We need the piece that joins a robot arm's elbow joint to its forearm at a right angle. Datum is the point where the two axes cross: the elbow joint lies along −z, the forearm along +x.

Both neighbours present the same end: a 90 mm pilot whose flat face sits 58 mm from the datum, eight M6 threads on a 56 mm circle, and a 5 mm dowel at radius 28 mm (toward +x at the elbow, +z at the forearm). Both are 116 mm across outside. Your end faces lie 71 mm from the datum. The elbow's rubber seal needs a 105 mm spigot, 3 mm proud of the face, and round it a groove out to 110 mm, 2.5 mm deep. The forearm's seal is a rubber band that fills a 7 mm gap; it needs the same spigot, and a flat face from 110 to 116 mm.

All bolts are tightened from inside. A cover on a 1 mm gasket, held by M4 screws, closes whatever opening you leave. Wires pass through both ends and are tied to an M3 post near the forearm. The joint's peak is 204 N m. Oil vapour and nightly hosing; 300 a year.

The part is a hollow quarter bend that must be open enough to reach sixteen bolts. At 300 a year that suits A356, sand cast round one core and heat treated to T6. Only the two ports and the cover's face are machined.

The 116 mm section sweeps round a 71 mm radius, so it runs flush into both neighbours. The wall is 4 mm. The outer corner is cut off at 45°, which leaves an oval rim about 157 mm long and 97 mm wide that looks onto both port plates. Three bosses inside the rim take the cover's M4 screws.

Each port plate is 8 mm thick, spot faced to 6.4 mm under the bolt heads, with a 36 mm hole for the wires. The 90 mm recess centres the neighbour, and the dowel sets its angle. Both ports get the same cut, seal groove included, so one set of tools serves both. The tie post's M3 thread sits at radius 22 mm in the forearm's plate.

CAD program (CadQuery, mm):

```python
"""Knuckle."""

import math
import cadquery as cq

LEAD_IN = 0.5
SPOT_FACE = 1.6
RING_GROOVE = 2.5
PITCH = {4: 0.7}
CLEAR = {6: 6.6}
POCKET = {6: 11}
TIE_POST_R, TIE_POST_ANGLE = 22, 45  # standoffs to which the bus is tied


class LARGE:
    """The elbow's drive: high-torque size 25 hat reducer, 70 x 25 frameless motor."""

    d, seam = 116, 4  # barrel, the ring at turning seams
    # port
    spigot, recess, floor, plate, way = 105, 90, 58, 7, 36
    port_n, port_m, port_pcd, dowel = 8, 6, 56, 5


class KNUCKLE_SHELL:
    port, wall, mitre, cap_m, grip = 71, 4, 3, 4, 6
    far, near = (-52.5, 0), (30, 34)  # x and y of the cap screws


MITRE = 45
CORE_EDGE = 2
OVERRUN = 6  # the skin runs at least this far past its machined ends
BOSS_END = 35  # the cover screws' bosses are drawn this far past the mitre, which cuts them off


def tan(degrees):
    return math.tan(math.radians(degrees))


def polar(r, degrees):
    return r * math.cos(math.radians(degrees)), r * math.sin(math.radians(degrees))


def bottom(z):
    return cq.Plane((0, 0, z), (1, 0, 0), (0, 0, -1))


def side(x):
    """A plane that looks out along x, with its own x along the z axis."""
    return cq.Plane((x, 0, 0), (0, 0, 1), (1, 0, 0))


def mitre(s):
    return cq.Plane((0, 0, s.mitre), (1, 0, tan(MITRE)), (-tan(MITRE), 0, 1))


def beyond(plane, offset=0):
    """All that lies above a plane, to be cut away."""
    return cq.Workplane(plane).workplane(offset=offset).rect(400, 400).extrude(200)


def bend(s, inset):
    """The knuckle: a quarter turn between two ports."""
    r = LARGE.d / 2 - inset
    start = cq.Plane((0, 0, -s.port), (-1, 0, 0), (0, 0, 1))
    turn = cq.Workplane(start).circle(r).revolve(90, (-s.port, 0), (-s.port, -1))
    lower = cq.Workplane(start).circle(r).extrude(-2 * OVERRUN)
    outer = cq.Workplane(side(s.port)).circle(r).extrude(2 * OVERRUN)
    return turn.union(lower).union(outer)


def cap_spots(s):
    """The cap's screws on the mitre: the far one, and the two beside the port."""
    slant = math.hypot(1, tan(MITRE))
    return [(s.far[0] * slant, 0)] + [(s.near[0] * slant, y) for y in (-s.near[1], s.near[1])]


def deep_room(s):
    """The cored hollow of the shell, behind the plates of both ports"""
    j, plane = LARGE, mitre(s)
    depth = j.floor - j.plate - 1
    hollow = (
        bend(s, s.wall)
        .cut(beyond(bottom(-depth)))
        .cut(beyond(side(depth)))
        .faces("|X or |Z")
        .edges()
        .fillet(CORE_EDGE)
    )

    # a lip round the lid's opening
    window = cq.Face.makePlane(400, 400, plane.origin, plane.zDir).intersect(hollow.val()).Faces()[0]
    window = window.moved(cq.Location(plane.zDir * -(s.wall + 0.5)))
    opening = cq.Solid.extrudeLinear(window, plane.zDir * (5 * s.wall))
    hollow = hollow.cut(beyond(plane, -s.wall)).union(cq.Workplane(obj=opening))

    # bosses of the cap screws
    start = -s.grip - 6
    bosses = (
        cq.Workplane(plane)
        .workplane(offset=start)
        .pushPoints(cap_spots(s))
        .circle(s.cap_m + 2.5)
        .extrude(BOSS_END - start)
    )
    hollow = hollow.cut(bosses)
    return cq.Workplane(obj=max(hollow.solids().vals(), key=lambda solid: solid.Volume()))


def cut_port(body, j, plane, face):
    """Machines a port in a body: ring seat and groove, recess, cable way and holes. face: its height over the floor."""
    tip, far, land = face + j.seam - 1, face + 4 * OVERRUN, j.spigot + 2 * RING_GROOVE
    corners = [
        (0, -j.plate - 2),
        (j.way, -j.plate - 2),
        (j.way, 0),
        (j.recess, 0),
        (j.recess, tip - LEAD_IN),
        (j.recess + 2 * LEAD_IN, tip),
        (j.spigot, tip),
        (j.spigot, face - RING_GROOVE),
        (land, face - RING_GROOVE),
        (land, face),
        (j.d + 12, face),
        (j.d + 12, far),
        (0, far),
    ]  # diameter, z
    waste = (
        cq.Workplane("XZ")
        .polyline([(d / 2, z) for d, z in corners])
        .close()
        .revolve(360, (0, 0), (0, 1))
        .val()
        .moved(plane.location)
    )

    # Bolt and dowel holes through the port's plate
    through = j.plate + 1
    bolts = (
        cq.Workplane(plane)
        .polarArray(j.port_pcd / 2, 180 / j.port_n, 360, j.port_n)
        .circle(CLEAR[j.port_m] / 2)
        .extrude(-through)
    )
    dowel = cq.Workplane(plane).moveTo(j.port_pcd / 2, 0).circle(j.dowel / 2).extrude(-through)

    # Spot faces under the heads of the port's bolts
    seats = (
        cq.Workplane(plane)
        .workplane(offset=-through)
        .polarArray(j.port_pcd / 2, 180 / j.port_n, 360, j.port_n)
        .circle(POCKET[j.port_m] / 2)
        .extrude(SPOT_FACE)
    )
    return body.cut(cq.Workplane(obj=waste)).cut(bolts).cut(dowel).cut(seats)


def knuckle_ports():
    """The elbow knuckle has two ports: one on the elbow joint's output, one for the forearm."""
    return bottom(-LARGE.floor), side(LARGE.floor)


s = KNUCKLE_SHELL
knuckle = bend(s, 0).cut(beyond(mitre(s))).cut(deep_room(s))
for plane in knuckle_ports():
    knuckle = cut_port(knuckle, LARGE, plane, s.port - LARGE.floor)

# tapped holes for the cap's screws, each with its deeper tap drill
pitch = PITCH[s.cap_m]
thread = s.grip + 1.6 * pitch
cap_holes = cq.Workplane(mitre(s)).pushPoints(cap_spots(s))
knuckle = knuckle.cut(cap_holes.circle(s.cap_m / 2).extrude(-thread))
knuckle = knuckle.cut(
    cq.Workplane(mitre(s))
    .pushPoints(cap_spots(s))
    .circle((s.cap_m - pitch) / 2)
    .extrude(-(thread + 1.6 * pitch))
)

# For the post beside a large port's cable way, to which the bus is tied
knuckle = knuckle.cut(
    cq.Workplane(knuckle_ports()[1])
    .moveTo(*polar(TIE_POST_R, TIE_POST_ANGLE))
    .circle(3 / 2)
    .extrude(-(LARGE.plate + 1))
)

result = knuckle
```
